A robot's swivelling tail wheel throws water and grit up into the tail, where the scanners and the battery are. We want a housing that keeps the spray in and lets it run out.

Measure from the swivel axis and the floor. Turning right round, and at the top of its spring travel, the wheel sweeps a radius of 177 mm at 143 mm height; the tyre's top reaches 268 mm. The tail's skirt has a round hole of 376 mm in its floor, from 130 to 133 mm high. Above are two cross tubes, each 40 mm wide, with undersides at 304 mm and centre lines 80 mm ahead of the axis and behind it. Each has two M5 threads facing down, at 36 mm to either side.

The wheel unit goes in from below afterwards, and its flange, 110 mm long and 135 mm wide, must pass up between the tubes. It is bolted against a plate that fills the 120 mm between them, reaches 95 mm to either side and has its underside at 332 mm. The flange is 15 mm thick; below it, a round boss of 70 mm reaches down to 291 mm. The yearly need is 30.

The wheel can point anywhere, so the housing is a round tub, open at the bottom to drain. At 30 a year I form it from 8 mm ABS sheet on a simple tool; the material doesn't rust and needs no paint. The tub has about 2.6 times the area of its mouth, so the sheet draws down to the 3 mm of the model on average.

At the lower edge it is 374 mm across, which leaves 1 mm all round in the skirt's hole. The wall closes by 3 degrees toward the top so that it leaves the tool, and the top corner is rounded at 20 mm so that the sheet thins less there. At the wheel's widest sweep the inside radius is 183 mm, so about 6 mm stay free.

The flat top lies against the tubes at 304 mm. Its opening is routed to 116 × 141 mm, 3 mm larger than the flange on each side, and still leaves the tubes' full width to bear on. Four 6 mm holes take the M5 screws with some play for a formed part.

Once the wheel unit is in, only its 70 mm boss stands in the opening, and the flange lies 13 mm above the tub, so the tub alone would let water out to both sides between the tubes. I close both sides with strips of soft closed-cell EPDM foam, 120 mm long, 20 mm wide and 35 mm high. They are stuck on the top across the gap between the tubes, from 73 to 93 mm to either side of the axis, and the plate squeezes them to 28 mm when the tub is screwed on. The flange then passes them with 5.5 mm to spare on each side. The model is of the formed tub alone, so the two strips must be ordered with it.

The model, in CadQuery:

```python
"""Wheel tub."""

import math
import cadquery as cq

WALL = 3
SEAM = 1
TAIL_FLOOR_Z = 130
LEDGE_Z = 347
CASTER_X = 790


def tan(degrees):
    return math.tan(math.radians(degrees))


REAR_POST = (CASTER_X + 80, 186)
CASTER_WELL_D = 376
CASTER_FLANGE = (110, 135)
TUB_DRAFT = 3


def wheel_tub(depth=0):
    """Keeps the tail wheel's spray in; it hangs under two ties, and drains through the skirt."""
    top, low = BEAM_TOP - TUBE - depth, TAIL_FLOOR_Z
    radius = lambda z: CASTER_WELL_D / 2 - SEAM - (z - TAIL_FLOOR_Z) * tan(TUB_DRAFT) - depth
    return (
        cq.Workplane("XZ")
        .polyline([(0, low), (radius(low), low), (radius(top), top), (0, top)])
        .close()
        .revolve(360, (0, 0), (0, 1))
        .faces(">Z")
        .edges()
        .fillet(20 - depth)
    )


def tub_opening():
    """Lets the wheel unit's flange pass; a foam strip on either side of it closes the gap up to the plate."""
    return cq.Sketch().rect(CASTER_FLANGE[0] + 6, CASTER_FLANGE[1] + 6).vertices().fillet(12)


TUBE = 40
BEAM_TOP = LEDGE_Z - WALL
TIES_X = (290, 2 * CASTER_X - REAR_POST[0], REAR_POST[0])
BRACKET_Y = 36

result = (
    wheel_tub()
    .cut(wheel_tub(WALL))
    .faces(">Z")
    .workplane(origin=(0, 0, 0))
    .placeSketch(tub_opening())
    .cutThruAll()
    .faces(">Z")
    .workplane(origin=(0, 0, 0))
    .rarray(TIES_X[2] - TIES_X[1], 2 * BRACKET_Y, 2, 2)
    .hole(6)
)
```
